- This is the soft, replaceable face of a vacuum gripper; it seals on cartons.
- It lies against a flat film of 400 x 130 mm and may not be larger. Datum: centre, x along.
- Air comes from 65 points: 22 at y = ±45 and 21 at y = 0, pitch 16. Each film opening reaches 3.5 mm from its point.
- Two 5 mm pins at x = ±172, y = 0 stand 5.5 mm out of the film and must never touch the load.
- Theoretical holding force: 350 N at -60 kPa, all points covered.
- It must follow steps of 6 mm in the load.
- Users change it by hand, leaving the film in place.
- Dusty cartons, -10 to 60 C. Yearly need: 400, plus spares.

350 N at 60 kPa takes 5,833 mm2, or 89.7 mm2 at each of 65 points. An oblong of 8 x 13 mm gives 90.3. Its long side lies across the gripper, because the 16 mm pitch leaves only 8 mm of foam between neighbours and the rows have 45 mm.

The material is closed-cell EPDM sponge, so that air can't leak through the walls between openings. At 20 mm thick it can be squeezed by 8 mm to follow a 6 mm step. The remaining 12 mm still keeps the load 6.5 mm away from the pins. How well it seals over a step is to be tested.

The pad is routed from self-adhesive sheet. A knife die would squash sponge this thick and leave curved walls. The adhesive is a removable grade, so that the pad peels off alone. Its pin holes are 6 mm, loose enough to fit by hand.

CAD program (FreeCAD, mm):

```python
"""Foam pad. 65 openings of 90 mm2 hold 350 N at -60 kPa."""

import FreeCAD as App
import Part
from FreeCAD import Vector

length = 400
width = 130
edge_r = 1
row_y = 45
foam_t = 20
foam_pitch, foam_columns = 16, 22
opening_w, opening_l = 8, 13
pin_x = 172
pad_pin_hole = 6
SIDES = (-1, 1)


def staggered(columns, pitch):
    """Suction points in three rows; the middle row has one less."""
    rows = ((-row_y, columns), (0, columns - 1), (row_y, columns))
    return [((i - (n - 1) / 2) * pitch, y) for y, n in rows for i in range(n)]


def slot(overall, w, height):
    """Round-ended slot along y, centred on the origin."""
    r = w / 2
    h = overall / 2 - r
    a, b, c, d = Vector(r, -h, 0), Vector(r, h, 0), Vector(-r, h, 0), Vector(-r, -h, 0)
    wire = Part.Wire([
        Part.LineSegment(a, b).toShape(),
        Part.Arc(b, Vector(0, h + r, 0), c).toShape(),
        Part.LineSegment(c, d).toShape(),
        Part.Arc(d, Vector(0, -h - r, 0), a).toShape(),
    ])
    return Part.Face(wire).extrude(Vector(0, 0, height))


foam_points = staggered(foam_columns, foam_pitch)
pin_points = [(s * pin_x, 0) for s in SIDES]

pad = Part.makeBox(length, width, foam_t, Vector(-length / 2, -width / 2, 0))
corners = [e for e in pad.Edges if e.BoundBox.ZLength > foam_t / 2]
pad = pad.makeFillet(edge_r, corners)

opening = slot(opening_l, opening_w, foam_t)
holes = [opening.translated(Vector(x, y, 0)) for x, y in foam_points]
holes += [Part.makeCylinder(pad_pin_hole / 2, foam_t, Vector(x, y, 0)) for x, y in pin_points]

result = pad.cut(holes)
Part.show(result)
```
